- Purpose: tie together the two front uprights of a small manned aircraft's welded frame, so that they don't sway sideways.
- The uprights are 30 mm square aluminium tubes with 2 mm corner radii. Their facing sides are 870 mm apart.
- The bar's centre is 107 mm above the uprights' feet, and central on their width.
- Load: a motor 435 mm ahead reacts with up to 8.3 N m about the vertical. The next cross tube is 295 mm behind the uprights, so that makes about 28 N sideways, either way.
- The pilot's legs are behind it, so no sharp edges.
- Dry, heated hall.
- Quantity: two a year.

With only some 28 N to carry, the weld decides the size, not the stress. An upright's flat is 30 - 2 × 2 = 26 mm wide. A 25 mm square tube lands wholly on it and can be welded all round.

I choose 6061-T6 to match the uprights, with 2 mm walls. The ends are sawn square at 870 mm, and the tube's 2 mm corner radii leave no sharp edge toward the legs.

Welding closes both ends, and the heated air inside would blow through the last of the bead. A 3 mm hole in the middle of the underside lets it out.

The part in OpenSCAD (millimetres):

```openscad
// Front bar.

$fn = 96;

TUBE_W = 30;
TUBE_R = 2;
WALL = 2;
RAIL_X = 450;
RAIL_IN = RAIL_X - TUBE_W / 2;
BAR_SIZE = 25;
VENT_D = 3;
eps = 0.01;

// A length of square tube along X, centred on the origin.
module tube(length, size) {
    rotate([90, 0, 90])
        linear_extrude(height = length, center = true)
            difference() {
                offset(r = TUBE_R)
                    square(size - 2 * TUBE_R, center = true);
                square(size - 2 * WALL, center = true);
            }
}

difference() {
    tube(2 * RAIL_IN, BAR_SIZE);

    // Vent through the bottom wall only.
    translate([0, 0, -BAR_SIZE / 2 - eps])
        cylinder(d = VENT_D, h = WALL + 2 * eps);
}
```
